Job: pass the torque of the servo's first gear on to the second. The pinion spins on a fixed, hardened 2.01 mm pin, between two hardened washers whose faces are 3.2 mm apart.

A 1 mm thick wheel is fixed to its lower end and drives it. Measured from that end, a 50-tooth wheel of module 0.3 and shift −0.5 meshes with it between 1.45 and 2.75 mm. The axes are 9.15 mm apart and the ratio is 50:11.

At stall the pinion carries 0.04 N m in either direction. At full speed it turns at 11,600 rpm, in grease. Wobble on the pin adds to steering play, so keep the running clearance to a few hundredths. Yearly need: 3,000.

The tight spot is the rim between pin and tooth roots. Unshifted, 11 teeth at module 0.3 have a 2.55 mm root diameter, and a 2.03 mm bore would leave 0.26 mm. The mating wheel allows a shift of +0.5, which lifts the root to 2.85 mm and the rim to 0.41 mm. The tooth load is small: 0.04 N m / 1.65 mm = 24 N.

The pinion is turned from 16MnCr5, reamed, hobbed through and case-hardened. The 0.02 mm of play on the pin is set by the reamer before the quench, so each bore is tried with a plug gauge afterwards. At 3.1 mm long it floats 0.1 mm between the washers.

Such a large shift makes pointed teeth, so the tips are turned down until they are 0.13 mm wide. Over the lowest 1 mm they are turned to 3.7 mm, where the wheel is pressed on and keyed.

The part in FreeCAD (millimetres):

```python
"""First pinion. Its rim is thin, but carries a fifth of the second pinion's load: 380 MPa at the roots at stall."""

import FreeCAD as App
import Part
from FreeCAD import Vector
from math import atan2, cos, hypot, pi, radians, sin, sqrt, tan

seam_z = 23

module = 0.3
teeth = 11
shift = 0.5
pressure_angle = 20
backlash = 0.02
topping = 0.15  # modules turned off the tips, which leaves them 0.4 module wide
pitch_d = module * teeth
tip_d = module * (teeth + 2 + 2 * (shift - topping))
root_d = module * (teeth - 2.5 + 2 * shift)

pin_d = 2.01
running = 0.02
play = 0.05
gear_bore = pin_d + running  # reamed, not honed after the quench, since the shop grinds no bore under 3
shim_t = 0.2
washer_t = 0.3
washer_sunk = 0.1
first_face = 1
first_stub_d = 3.7
tooth_chamfer = 0.1
spigot_h = 1.2
deck_z = seam_z + spigot_h
first_z = deck_z - washer_sunk + washer_t + play
third_z = 27.85
first_pinion_l = third_z - shim_t - 2 * play - first_z


def polar(r, angle):
    return Vector(r * cos(angle), r * sin(angle), 0)


def flank(low_d, high_d):
    """Radius and half angle along one involute flank, from low_d up to high_d."""
    angle = radians(pressure_angle)
    base_r = pitch_d / 2 * cos(angle)
    thickness = module * (pi / 2 + 2 * shift * tan(angle)) - backlash
    first, last = (sqrt(max((d / 2 / base_r) ** 2 - 1, 0)) for d in (low_d, high_d))
    rolls = [first + (last - first) * k / 4 for k in range(5)]
    return [(base_r * hypot(1, t), thickness / pitch_d + tan(angle) - angle - t + atan2(t, 1)) for t in rolls]


def toothed():
    """The gear's outline with round roots and a tooth on +X."""
    foot_d = root_d + module
    points, pitch = flank(foot_d, tip_d), 2 * pi / teeth
    foot = points[0][1]
    edges = []
    for k in range(teeth):
        middle = k * pitch
        rise = [polar(r, middle - half) for r, half in points]
        fall = [polar(r, middle + half) for r, half in reversed(points)]
        arcs = [
            rise[:3],
            rise[2:],
            (rise[-1], polar(tip_d / 2, middle), fall[0]),
            fall[:3],
            fall[2:],
            (fall[-1], polar(root_d / 2, middle + pitch / 2), polar(foot_d / 2, middle + pitch - foot)),
        ]
        edges += [Part.Arc(*arc).toShape() for arc in arcs]
    return Part.Face(Part.Wire(edges))


pinion = toothed().extrude(Vector(0, 0, first_pinion_l))

# The teeth are turned down to a chamfered stub at the low end
stub = Part.makeCone(first_stub_d / 2 - tooth_chamfer, first_stub_d / 2, tooth_chamfer).fuse(
    Part.makeCylinder(first_stub_d / 2, first_face, Vector(0, 0, tooth_chamfer)))
ring = Part.makeCylinder(tip_d, first_face).cut(stub)
ring.rotate(Vector(0, 0, 0), Vector(0, 0, 1), 180)  # puts the seam in a gap between teeth
pinion = pinion.cut(ring)

bore = Part.makeCylinder(gear_bore / 2, first_pinion_l + 2, Vector(0, 0, -1))
result = pinion.cut(bore)
Part.show(result)
```
